An engraver's laser is focused by moving it up to 45 mm by hand, and this member carries it. The datum is the member's lower edge on its middle line, with the head at its lowest. The laser's 40 mm wide heat sink lies on the front from 26 to 84 mm up, with M3 threads at ±8 mm, 35 and 75 mm up. The back slides on a flat carriage face, from which two 4 mm pins stand out 2.8 mm, 90.5 and 100 mm up. A wheel axle's screw head, 9.5 mm across and 2.75 mm high, also stands out of that face, centred 154 mm up. Two M5 clamp screws pass at ±26 mm, 95 mm up. The pins must keep the 0.3 kg head upright within half a degree and end its travel. Two 2.5 mm screen panels at ±17.5 mm plug in with tabs 6 mm high and 2.5 mm long, centred 6 and 19 mm up. A 1.5 mm key must reach a set screw in the sink from behind, 47 mm up. 20,000 a year.

Since the back slides, nothing may stand out there. The four sink screws are countersunk into it, which 3 mm sheet has the depth for. The pins' 2.8 mm and the tabs' 2.5 mm also end inside that thickness.

The plate, 65 x 104 mm, is stamped from 5052 with its clamp slots and tab slots. The clamp slots are 5.4 mm wide and longer than the travel, so the screws never act as stops.

The guide slot in the middle is milled, because its width sets the tilt. At 4.05 mm on 4 mm pins 9.5 mm apart, the head can lean 0.05 / 9.5 = 0.3 degrees. Its length is 45 mm of travel + 9.5 mm + one pin = 58.5 mm, so its ends are the stops. It runs from 43.5 to 102 mm, which also opens the way for the key at 47 mm. Only 2 mm of metal is left above it, and the plate can't be made taller: raised by 45 mm it ends at 149 mm, 0.25 mm under the axle's screw head. Countersinks and guide slot are cut in one set-up.

CAD program (build123d, mm):

```python
"""Slide plate. z = 0 is its back, and y runs up from its lower edge."""

from build123d import *

PLATE_T = 3
M3_HOLE = 3.4
M3_SINK = 7
THUMB_X, THUMB_Z = 26, 97
PIN_D = 4
PIN_ZS = (92.5, 102)
HEAD_Z = 2  # height of the lower edge above the table, from which THUMB_Z and PIN_ZS are measured
SLIDE_W, SLIDE_H, SLIDE_SLOT, SLIDE_SLOT_FROM = 65, 104, 5.4, 6
SLIDE_SLOT_TO = THUMB_Z - HEAD_Z + 3
FOCUS_TRAVEL, GUIDE_W = 45, 4.05  # the guide slot lies behind the laser, and its ends are the stops
GUIDE_FROM, GUIDE_TO = PIN_ZS[0] - PIN_D / 2 - FOCUS_TRAVEL - HEAD_Z, PIN_ZS[1] + PIN_D / 2 - HEAD_Z
SINK_UP = 26
SINK_SCREWS = [(x, z) for x in (-8, 8) for z in (9, 49)]  # 16 x 40 pattern of laser modules
PANEL_T = 2.5
SHIELD_X = 17.5
TAB_L = 6
TAB_ZS = (6, 19)
TAB_PLAY = 0.4
CUT = Mode.SUBTRACT


def tab_slots(heights=TAB_ZS):
    """For the tabs of the shield's sides."""
    with BuildSketch() as sketch:
        with Locations([(side * SHIELD_X, z) for side in (-1, 1) for z in heights]):
            RectangleRounded(PANEL_T + TAB_PLAY, TAB_L + 2 * TAB_PLAY, 0.3)
    return sketch.sketch


with BuildPart() as part:
    with BuildSketch():
        RectangleRounded(SLIDE_W, SLIDE_H, 4, align=(Align.CENTER, Align.MIN))
        with Locations([(side * THUMB_X, (SLIDE_SLOT_FROM + SLIDE_SLOT_TO) / 2) for side in (-1, 1)]):
            SlotOverall(SLIDE_SLOT_TO - SLIDE_SLOT_FROM, SLIDE_SLOT, rotation=90, mode=CUT)
        add(tab_slots(), mode=CUT)
        with Locations((0, (GUIDE_FROM + GUIDE_TO) / 2)):
            SlotOverall(GUIDE_TO - GUIDE_FROM, GUIDE_W, rotation=90, mode=CUT)
    extrude(amount=PLATE_T)
    with Locations([Pos(x, SINK_UP + z) * Rot(X=180) for x, z in SINK_SCREWS]):
        CounterSinkHole(M3_HOLE / 2, M3_SINK / 2, counter_sink_angle=90)

result = part.part
```
